The body of a powered leg joint: it ties output bearing, reducer and motor frame together on one axis.
- Datum: heights along the axis, from the joint's inner face.
- Output bearing, 90 outside and 13 wide: from 40 to 53. A ring of 106 clamps it from below with eight M3 on radius 49, unevenly spaced to clear the stop lugs on its underside.
- Encoder reader, a disc of 81: seated at 59.8 by three M2.5 on a 76 circle. Its lead leaves sideways at 58. Above it lies a rubber seal, 70.6 × 1.
- Reducer's fixed ring, 85 × 10: seated at 83, twelve M4 on a 75 circle. Its cup, 63 in diameter, turns below it down to 61.
- Motor frame, 104: at 99, six M4 and two 4 mm dowels on a 95 circle.
- Loads: 126 N m of torque, 207 N m of side moment.
- A shell of 107 bore surrounds the lower end.
- Grease inside. 400 a year.

Everything here shares one axis, so the housing is turned from 6061 in two chuckings, then drilled and tapped from both faces.

The bearing's seat is 12.9 mm deep for a 13 mm ring. The bearing stands 0.1 mm proud, and the clamp ring presses on it before it touches the housing. The rubber seal is treated alike: its seat is 0.8 mm deep for 1 mm of rubber, and the reader squeezes it.

Between the end flanges, 106 and 104 mm, the body is necked to 90. The eight M3 threads therefore run out behind the lower flange and can be tapped right through. The bore of 66 mm leaves about 1.5 mm round the turning cup.

The neck's thinnest wall, 4 mm, lies beside the reader. With 90 outside and 82 inside its section modulus is about 22,000 mm³, so 207 N m gives some 9 MPa. Thinner still is the web that ties the lower flange to the neck: 3 mm, from the bearing's shoulder at 53 to the flange's back at 56. Through the M3 the moment pulls on it with up to 207,000 / (π × 49 × 45) = 30 N/mm, 4 mm outside the neck. With the flange's own stiffness left out, the moment alone bends it with 30 × 4 / (3² / 6) = 80 MPa. The screws' preload bends it too, as the clamp ring bears on the bearing and not on the housing. At 1 N m each M3 pulls with about 1 / (0.2 × 0.003) = 1,670 N; the eight give 8 × 1,670 / (π × 90) = 47 N/mm, or 47 × 4 / (3² / 6) = 125 MPa. Even with the moment wholly on top that is about 205 MPa, against the 240 MPa at which 6061-T6 yields, so the M3 are tightened to 1 N m and no further. The twelve M4 share 126 / 0.0375 = 3.4 kN, or 280 N each.

The part in build123d (millimetres):

```python
"""Gear housing."""

import math
from build123d import *

BEARING_Z = 40
BEARING = (60, 90, 13)
BEARING_TOP = BEARING_Z + BEARING[2]
CLAMP_GAP = 0.1
READER_Z = 59.8
SPLINE_Z = 83
FRAME_Z = 99
HOUSING_WAIST = (90, 56, 80)
READER_LEAD_Z = 58
GREASE_SEAT = (71, 0.8)


def polar(r, angle):
    return r * math.cos(math.radians(angle)), r * math.sin(math.radians(angle))


def circle(d, count, start=0):
    return [polar(d / 2, start + 360 * k / count) for k in range(count)]


READER_SCREWS = circle(76, 3, 15)
SEAL_SCREWS = [polar(49, angle) for angle in (0, 70, 110, 180, 220, 258, 282, 320)]  # uneven, to clear the stop lugs under the clamp ring, which differ from joint to joint
SPLINE_SCREWS = circle(75, 12)
FRAME_SCREWS = circle(95, 6)
FRAME_DOWELS = circle(95, 2, 30)
METRIC = {2.5: (0.45, 2.9, 5, 2), 3: (0.5, 3.4, 6.2, 2.5), 4: (0.7, 4.5, 8, 3), 5: (0.8, 5.5, 10, 4), 6: (1, 6.6, 11, 5), 8: (1.25, 9, 14, 6), 12: (1.75, 13, 20, 10)}
CUT = Mode.SUBTRACT
WAYS = {"+x": (1, 0, 0), "-x": (-1, 0, 0), "+y": (0, 1, 0), "-y": (0, -1, 0), "+z": (0, 0, 1), "-z": (0, 0, -1)}
HANGING = (Align.CENTER, Align.CENTER, Align.MAX)


def across(axis, at):
    """The sketch plane across an axis. Points on it are (y, z) across x, (x, z) across y and (x, y) across z."""
    return {"x": Plane.YZ.offset(at), "y": Plane.XZ.offset(-at), "z": Plane.XY.offset(at)}[axis]


def spots(way, at, pattern):
    """The places of a pattern on the face at `at` that looks along `way`, each with its z out of the face."""
    return [Plane(across(way[1], at).from_local_coords(p), z_dir=WAYS[way]).location for p in pattern]


def corners(points, closed=True):
    """The lines and arcs through corners (a, b) or (a, b, radius)."""
    flat, runs = [Vector(p[0], p[1]) for p in points], []
    for k, (p, given) in enumerate(zip(flat, points)):
        if len(given) < 3:
            runs.append([p])
            continue
        back, on = (flat[k - 1] - p).normalized(), (flat[(k + 1) % len(flat)] - p).normalized()
        half = math.acos(back.dot(on)) / 2
        reach = given[2] / math.tan(half)
        runs.append([p + back * reach, p + (back + on).normalized() * (given[2] / math.sin(half) - given[2]), p + on * reach])
    edges = []
    for run, following in zip(runs, runs[1:] + [runs[0] if closed else None]):
        if len(run) == 3:
            edges.append(Edge.make_three_point_arc(*run))
        if following and (following[0] - run[-1]).length > 1e-6:
            edges.append(Edge.make_line(run[-1], following[0]))
    return Wire(edges)


def outline(points):
    face = Face(corners(points))
    return face if face.normal_at().Z > 0 else -face


def turned(profile, axis="z", mode=Mode.ADD):
    """A body of revolution from corners (diameter, place along the axis)."""
    plane = {"z": Plane.XZ, "y": Plane.XY, "x": Plane.YX}[axis]
    revolve(plane * outline([(p[0] / 2, *p[1:]) for p in profile]), Axis((0, 0, 0), WAYS["+" + axis]), mode=mode)


def holes(way, at, pattern, d, depth):
    with Locations(*spots(way, at, pattern)):
        Cylinder(d / 2, depth, align=HANGING, mode=CUT)


def tapped(way, at, pattern, m, depth, blind=True):
    """A thread at its major diameter; a blind one has its core hole drilled on for the tap."""
    pitch = METRIC[m][0]
    holes(way, at, pattern, m, depth)
    if blind:
        holes(way, at, pattern, round(m - pitch, 2), depth + 2 * pitch)


bore, face, top, (waist, low, high) = BEARING[1], BEARING_Z + CLAMP_GAP, FRAME_Z, HOUSING_WAIST
with BuildPart() as p:
    turned([(bore + 1, face), (106, face), (106, low), (waist, low), (waist, high), (104, high), (104, top), (86, top), (85, top - 0.5), (85, SPLINE_Z), (66, SPLINE_Z),
            (66, READER_Z + GREASE_SEAT[1]), (GREASE_SEAT[0], READER_Z + GREASE_SEAT[1]), (GREASE_SEAT[0], READER_Z), (82, READER_Z), (82, BEARING_TOP), (bore, BEARING_TOP), (bore, face + 0.5)])
    tapped("-z", face, SEAL_SCREWS, 3, low - face, blind=False)
    tapped("-z", READER_Z, READER_SCREWS, 2.5, 6)
    tapped("+z", SPLINE_Z, SPLINE_SCREWS, 4, 8)
    tapped("+z", top, FRAME_SCREWS, 4, 10)
    holes("+z", top, FRAME_DOWELS, 3.99, 7)
    holes("-y", -waist / 2, [(0, READER_LEAD_Z)], 3.2, 5)  # the reader's lead is potted in this

result = p.part
```
